A small circuit board has to stand upright in the valve room of a gripper, firm enough for leads to be plugged in from above with a thumb, about 20 N. Taking the deck under the middle of the board's back as zero, the board is 42 x 18 x 1.6 mm, starts 1 mm above the deck and has 2.4 mm holes at x = ±18, 7.5 mm up, for 2.2 x 6.5 mm tapping screws. Its sockets stick out of the back from 13.5 mm up, valves begin 11.9 mm behind it, and the deck has M3 threads at x = ±10.5 and 4.6 mm holes, 3 mm deep, at x = ±18, all 4.2 mm behind the board; 300 a year are wanted.

I make this an angle: a flat foot behind the board with two posts rising from it. The foot is 42 x 8.4 mm and 3.5 mm thick, which leaves 3.5 mm to the valves. Two M3 screws hold it down between the posts, where a driver reaches them from above before the board goes on.

The posts are 6 mm square and 10.5 mm high, so they end 3 mm below the sockets. The tapping screws bite 4.9 mm deep in them, in 1.7 mm holes that run right through. Two 4 mm pegs under the foot drop into the deck's holes, with 0.3 mm of play all round.

Sintered PA12 suits the quantity, as it needs no tool and makes foot, posts and pegs in one piece. It also takes a tapping screw well. Small holes print tight, so the two pilot holes are drilled out in a jig.

The model, in CadQuery:

```python
"""Board holder. About the board's middle, on the deck; the board lies against y = 0."""

import cadquery as cq

DECK = 25
M3_CLEAR = 3.4
PEG_D = 4
PEG_L = 2.5
BOARD_W = 42
BOARD_X, BOARD_Y, BOARD_Z = 5, -52.9, 35
BOARD_HOLES = [(-18, -2.5), (18, -2.5)]
FOOT_D, FOOT_T, POST, POST_PILOT = 8.4, 3.5, 6, 1.7
HOLDER_SCREWS = [(BOARD_X + x, BOARD_Y + FOOT_D / 2) for x in (-10.5, 10.5)]
HOLDER_PEGS = [(BOARD_X + x, BOARD_Y + FOOT_D / 2) for x, _ in BOARD_HOLES]

HOLDER_POSTS = [(x, 0, BOARD_Z - DECK + y) for x, y in BOARD_HOLES]

holder = (
    cq.Workplane("XY")
    .box(BOARD_W, FOOT_D, FOOT_T, centered=(True, False, False))
    .pushPoints([(x, 0) for x, _, _ in HOLDER_POSTS])
    .box(POST, POST, HOLDER_POSTS[0][2] + POST / 2, centered=(True, False, False))
)
holder = holder.edges("|Y").edges(">Z").fillet(2)
holder = (
    holder.pushPoints([(x - BOARD_X, y - BOARD_Y) for x, y in HOLDER_PEGS])
    .circle(PEG_D / 2)
    .extrude(-PEG_L)
)
holder = holder.faces("<Z").edges().chamfer(0.5)
holder = (
    holder.copyWorkplane(cq.Workplane("XY"))
    .pushPoints([(x - BOARD_X, y - BOARD_Y) for x, y in HOLDER_SCREWS])
    .circle((M3_CLEAR + 0.2) / 2)
    .cutBlind(FOOT_T)
)
holder = (
    holder.copyWorkplane(cq.Workplane("XZ"))
    .pushPoints([(x, z) for x, _, z in HOLDER_POSTS])
    .circle(POST_PILOT / 2)
    .cutBlind(-POST)
)

result = holder
```
